Torque leaves a vehicle's gearbox through this sprocket. It is fixed to the end of a bronze gear's hub, and both turn on a fixed 15 mm shaft.

- Chain: size 35, pitch 9.525 mm, bush 5.08, inner width 4.78. The wheel sprockets have 21 teeth, and the reduction must be 2.1.
- The chain's mid-plane is 9.85 mm beyond the hub's end face.
- The hub is 50 mm across, with five M3 threads on a 21.25 mm radius.
- The hub's bore holds a bearing 35 mm across, whose outer ring lies 2 mm below the end face. The sprocket must centre in this bore and keep the ring in, without touching the inner ring.
- Torque: up to 29 N m, both ways, with 1.9 kN of chain pull.
- Open to dust, greased.
- Two a year.

A reduction of 2.1 from 21 teeth means 10 teeth, with a pitch radius of only 15.4 mm. So few teeth take the full chain pull in turn, which calls for 42CrMo4.

Flange, neck and tooth ring are turned as one piece. The flange is 50 mm across and 2.5 thick. Its spigot, 34.92 mm across and 2 long, centres in the hub's bore and bears on the bearing's outer ring; its middle is relieved by 1 mm, clear of the inner ring.

The tooth tips reach 17.5 mm radius. The countersunk M3 heads start at about 17.9, so a hexagon key reaches them past the teeth.

The neck, 20 mm outside and 15.6 inside, clears the shaft by 0.3 a side. It sees 29 N m × 10 / 9,890 mm⁴ = 29 MPa in torsion. Teeth are 4.3 mm wide, thinned at the tips to enter the chain, and are milled in one set-up with the screw holes.

The model, in build123d:

```python
"""Drive sprocket."""

from collections import namedtuple
from math import acos, cos, degrees, pi, radians, sin, tan
from build123d import *

FIT = 0.02
HELICAL_HUB = (50, 18)
CROSS_BEARING = (15, 35, 11)
CROSS_X = 5
FLANGE_T, FLANGE_SCREW_R, FLANGE_SCREWS = 2.5, 21.25, 5    # the drive sprocket is screwed to the gear's hub
PITCH = 9.525
TOOTH_W, SEAT_R, SPROCKET_FACE = 4.3, 2.65, 30
CHAIN_X = SPROCKET_FACE - TOOTH_W / 2
DRIVE_TEETH = 10
DRIVE_HUB = 20
NZ = (0, 0, -1)
THREAD_PITCH = {3: 0.5, 4: 0.7, 5: 0.8, 6: 1, 8: 1.25, 12: 1.75}
Drilled = namedtuple("Drilled", "at along d depth blind tap sink ream pitch", defaults=(False, 0, 0, False, 0))


def polar(r, angle, centre=(0, 0)):
    return centre[0] + r * cos(radians(angle)), centre[1] + r * sin(radians(angle))


def turned(profile, plane=Plane.XZ, mode=Mode.ADD):
    """Revolves (radius, height) corners about the plane's upright axis."""
    with BuildSketch(plane) as section:
        with BuildLine():
            Polyline(*profile, close=True)
        make_face()
    revolve(section.sketch, Axis(plane.origin, plane.y_dir), mode=mode)


def drill(holes):
    for h in holes:
        r = (h.d - (h.pitch or THREAD_PITCH[h.d]) if h.tap else h.d) / 2
        mouth = [(h.sink / 2, 0), (r, h.sink / 2 - r)] if h.sink else [(h.d / 2, 0), (h.d / 2, h.tap), (r, h.tap)] if 0 < h.tap < h.depth else [(h.d / 2, 0)]
        end = h.d / 2 if h.tap >= h.depth else r
        frame = Plane(h.at, z_dir=h.along)
        section = Plane(h.at, x_dir=frame.x_dir, z_dir=-frame.y_dir)
        turned([(0, 0), *mouth, (end, h.depth), (0, h.depth + h.blind * r / tan(radians(59)))], section, Mode.SUBTRACT)


FLANGE_PLACES = [polar(FLANGE_SCREW_R, 360 * k / FLANGE_SCREWS) for k in range(FLANGE_SCREWS)]


def chain_r(teeth):
    return PITCH / 2 / sin(pi / teeth)


def sprocket_tip(teeth):
    return round(PITCH * (0.3 + 0.5 / tan(pi / teeth)), 1)


def tooth_gap(teeth):
    """The gap on +x, as tip, seat's end, seat's bottom: a seat for the bush, and flanks struck from the next bushes."""
    r, tip, step, flank = chain_r(teeth), sprocket_tip(teeth), 360 / teeth, PITCH - SEAT_R
    beside = step - degrees(acos((r * r + tip * tip - flank * flank) / (2 * r * tip)))
    return polar(tip, beside), polar(SEAT_R, 90 + step / 2, (r, 0)), (r - SEAT_R, 0)


def sprocket_profile(teeth, bore, hub, z0, z1):
    """The tooth ring is centred on z = 0, and thins to its tips."""
    a, h, tip, w = bore / 2, hub / 2, sprocket_tip(teeth), TOOTH_W / 2
    above = [(h, w), (h, z1 - 0.3), (h - 0.3, z1)] if z1 > w + 0.1 else []
    return [(a + 0.3, z0), (h - 0.3, z0), (h, z0 + 0.3), (h, -w), (tip - 2.5, -w), (tip, 0.6 - w), (tip, w - 0.6), (tip - 2.5, w), *above, (a + 0.3, z1), (a, z1 - 0.3), (a, z0 + 0.3)]


def cut_teeth(teeth):
    tip, seat, bottom = tooth_gap(teeth)
    flip = lambda p: (p[0], -p[1])
    with BuildSketch() as gap:
        with BuildLine():
            ThreePointArc(seat, bottom, flip(seat))
            RadiusArc(tip, seat, PITCH - SEAT_R)
            RadiusArc(flip(seat), flip(tip), PITCH - SEAT_R)
            Polyline(tip, (tip[0] + 3, tip[1]), (tip[0] + 3, -tip[1]), flip(tip))
        make_face()
    with BuildSketch() as gaps:
        with PolarLocations(0, teeth):
            add(gap.sketch)
    extrude(gaps.sketch, TOOTH_W / 2, both=True, mode=Mode.SUBTRACT)


FLANGE_Z = HELICAL_HUB[1] + FLANGE_T - CHAIN_X
DRIVE_SPROCKET = (DRIVE_TEETH, CROSS_BEARING[0] + 0.6, DRIVE_HUB, FLANGE_Z, TOOTH_W / 2)
FLANGE_HOLES = [Drilled((*p, FLANGE_Z), NZ, 3.2, FLANGE_T, sink=6.8) for p in FLANGE_PLACES]


def drive_profile():
    """Flange, neck and teeth. The flange's spigot centres it in the helical gear, and holds the large bearing's outer ring."""
    a, r, spigot, back = DRIVE_SPROCKET[1] / 2, HELICAL_HUB[0] / 2, CROSS_BEARING[1] / 2 - 2 * FIT, FLANGE_Z - FLANGE_T
    end = CROSS_X + CROSS_BEARING[2] - CHAIN_X
    flange = [(a, end + 1), (spigot - 2.5, end + 1), (spigot - 2.5, end), (spigot - 0.3, end), (spigot, end + 0.3), (spigot, back), (r, back), (r, FLANGE_Z), (DRIVE_HUB / 2, FLANGE_Z)]
    return flange + sprocket_profile(*DRIVE_SPROCKET)[3:-1]


with BuildPart() as sprocket:
    turned(drive_profile())
    cut_teeth(DRIVE_TEETH)
    drill(FLANGE_HOLES)

result = sprocket.part
```
